- Rear cross member of a wheeled robot's welded steel frame; 150 a year.
- Datum: the robot's centre line, at the member's mid-depth.
- A 1.9 mm steel deck, 712 mm wide, lies on top. All frame members share a layer 30 mm deep under it.
- Two lengthwise members, 30 mm square, butt against the front face at ±125 mm.
- A jack hangs from a welded pad at ±331 mm, 50 mm ahead of the datum, and pushes up with as much as 1.5 kN.
- A caster pad is welded underneath at ±205 mm.
- Four nuts, 7.9 mm across, sit under the deck at ±205 and ±295 mm, 1 mm behind the datum. Their screws end 5 mm below the deck.
- Indoor building sites, wet floors.

The jacks set the section. Each pushes 191 mm outside the lengthwise member, so 1.5 kN bends the tube with 287 Nm, and its 50 mm offset twists it with 75 Nm. An open channel would bend well enough but twist easily; a closed tube does both.

I take 30 x 30 x 1.5 mm square tube in S235, which fills the layer and welds to its neighbours. Its section modulus is about 1,460 mm³, so bending gives 196 MPa against 235 at yield, and the twist adds about 31 MPa of shear. The deck welded on top is a reserve.

It is sawn to 712 mm, the deck's width. The nuts would foul the top wall, so four 12 mm holes are drilled there, straight through both walls. They leave at least 1 mm round each nut. At the inner hole the moment has fallen to 189 Nm, and the weakened section sees about 194 MPa, much like the full one.

The part in build123d (millimetres):

```python
"""Rear tube."""

import math
from functools import cache
from build123d import *

def grid(us, vs):
    return [(u, v) for u in us for v in vs]


def both(size, about=0):
    return (about - size, about + size)


def shifted(points, *centres):
    return [(u + du, v + dv) for du, dv in centres for u, v in points]


TUBE, TUBE_WALL, TUBE_R = 30, 1.5, 3
DECK_Y = 356
BOX_L = 745
BOX_Y = 250
BOX_FEET, BOX_TAIL_FEET = [grid([x], both(45)) for x in both(BOX_L / 2 - 14)]
ADD, CUT = Mode.ADD, Mode.SUBTRACT
AXES = {"x": Vector(1, 0, 0), "y": Vector(0, 1, 0), "z": Vector(0, 0, 1)}
PLANES = {"x": Plane.YZ, "y": Plane.XZ, "z": Plane.XY}


def plane(axis, level):
    return Plane(AXES[axis] * level, PLANES[axis].x_dir, PLANES[axis].z_dir)


def rectangle(us, vs, radius=0):
    return [(us[0], vs[0], radius), (us[1], vs[0], radius), (us[1], vs[1], radius), (us[0], vs[1], radius)]


def outline(corners):
    """A face through corners (u, v) or (u, v, radius)."""
    spots, turns = [Vector(*p[:2]) for p in corners], []
    for k, here in enumerate(spots):
        back, on = (spots[k - 1] - here).normalized(), (spots[(k + 1) % len(spots)] - here).normalized()
        radius, half = (*corners[k], 0)[2], math.radians(back.get_angle(on)) / 2
        if radius:
            crown = here + (back + on).normalized() * (radius / math.sin(half) - radius)
            turns.append([here + back * (radius / math.tan(half)), crown, here + on * (radius / math.tan(half))])
        else:
            turns.append([here])
    edges = []
    for before, turn in zip(turns[-1:] + turns, turns):
        if (turn[0] - before[-1]).length > 1e-5:
            edges.append(Edge.make_line(before[-1], turn[0]))
        if len(turn) == 3:
            edges.append(Edge.make_three_point_arc(*turn))
    return Face(Wire(edges))


def prism(axis, span, *outlines, mode=ADD):
    with BuildSketch(plane(axis, span[0])) as sketch:
        add([outline(corners) for corners in outlines])
    extrude(sketch.sketch, span[1] - span[0], dir=AXES[axis], mode=mode)


def rod(d, axis, span, at=((0, 0),), mode=ADD):
    with BuildSketch(plane(axis, span[0])) as sketch:
        with Locations(*at):
            Circle(d / 2)
    extrude(sketch.sketch, span[1] - span[0], dir=AXES[axis], mode=mode)


def holes(d, axis, span, at=((0, 0),)):
    rod(d, axis, span, at, CUT)


STEEL = "mild steel S235"
BLACK = "#17181a paint"
PIECES = {}


def listed(entry, title=None):
    def register(make):
        make = cache(make)
        make.title = title or make.__name__.removeprefix("make_").replace("_", " ").capitalize()
        make.entry = PIECES[make.title] = {key: value for key, value in entry.items() if value}
        if "bought" not in entry:
            make.entry["folder"] = make.__name__.removeprefix("make_")
        return make
    return register


def made(material, finish, threads=None):
    return listed({"material": material, "finish": finish, "threads": threads})


def frame_tube(length, d=0, bores=()):
    with BuildPart() as tube:
        prism("y", both(length / 2), rectangle(both(TUBE / 2), both(TUBE / 2), TUBE_R))
        prism("y", both(length / 2), rectangle(both(TUBE / 2 - TUBE_WALL), both(TUBE / 2 - TUBE_WALL), TUBE_R - TUBE_WALL), mode=CUT)
        if bores:
            holes(d, "z", both(TUBE), bores)
    return tube.part


@made(STEEL, BLACK)
def make_rear_tube():
    return frame_tube(2 * DECK_Y, 12, [(0, y) for _, y in shifted(BOX_TAIL_FEET, *grid([0], both(BOX_Y)))])


result = make_rear_tube()
```
